Two pivots, on opposite sides of a bottle jack's 98 mm steel shell, hold the strap by which the jack is carried; with 3,000 jacks a year that makes 6,000. The strap is 3 mm thick and 10 mm wide, has a 5.5 mm hole at each end and runs 0.5 mm off the shell; it must swing freely after painting and never slip off. The jack weighs about 9.5 kg, so each pivot carries 47 N across its axis, and it is used in damp, unheated garages.

Each pivot is a small headed stud that goes through the strap's hole from outside and is then resistance-welded to the shell. C10C has too little carbon to harden beside the weld.

The shank is 5 mm thick, which leaves 0.5 mm in the strap's hole for paint and swing. It is 4 mm long: 0.5 mm to the strap, 3 mm of strap, and 0.5 mm more under the head. The 8 mm head overlaps the hole by 1.25 mm all round, so the strap cannot come off.

Strength is no issue. With the strap out against the head, 47 N × 2.5 mm on a 5 mm shank gives about 10 MPa at the weld.

The head is 2 mm high with a 1.5 mm rounded edge. It needs a length of wire about equal to the wire's own diameter, so one blow forms it. The shank's end is flat; on the 98 mm shell its edge stands off by only 0.06 mm, which the weld closes.

The model, in OpenSCAD:

```openscad
// Loop stud.

$fn = 96;

EDGE_R = 1.5;
STUD_D = 5;
STUD_L = 4;
STUD_HEAD_D = 8;
STUD_HEAD_H = 2;
FILLET_R = 0.3;

pin = STUD_D / 2;
head = STUD_HEAD_D / 2;

// The points of an arc about a centre, from angle a to angle b.
function arc(centre, r, a, b, steps = $fn / 4) =
    [for (i = [0:steps]) let (t = a + (b - a) * i / steps) centre + r * [cos(t), sin(t)]];

// The half section of the stud: radius, z.
module half_section() {
    polygon(concat(
        [[0, -STUD_L], [pin, -STUD_L]],
        arc([pin + FILLET_R, -FILLET_R], FILLET_R, 180, 90),
        arc([head - FILLET_R, FILLET_R], FILLET_R, -90, 0),
        arc([head - EDGE_R, STUD_HEAD_H - EDGE_R], EDGE_R, 0, 90),
        [[0, STUD_HEAD_H]]
    ));
}

module stud() {
    rotate_extrude() half_section();
}

stud();
```
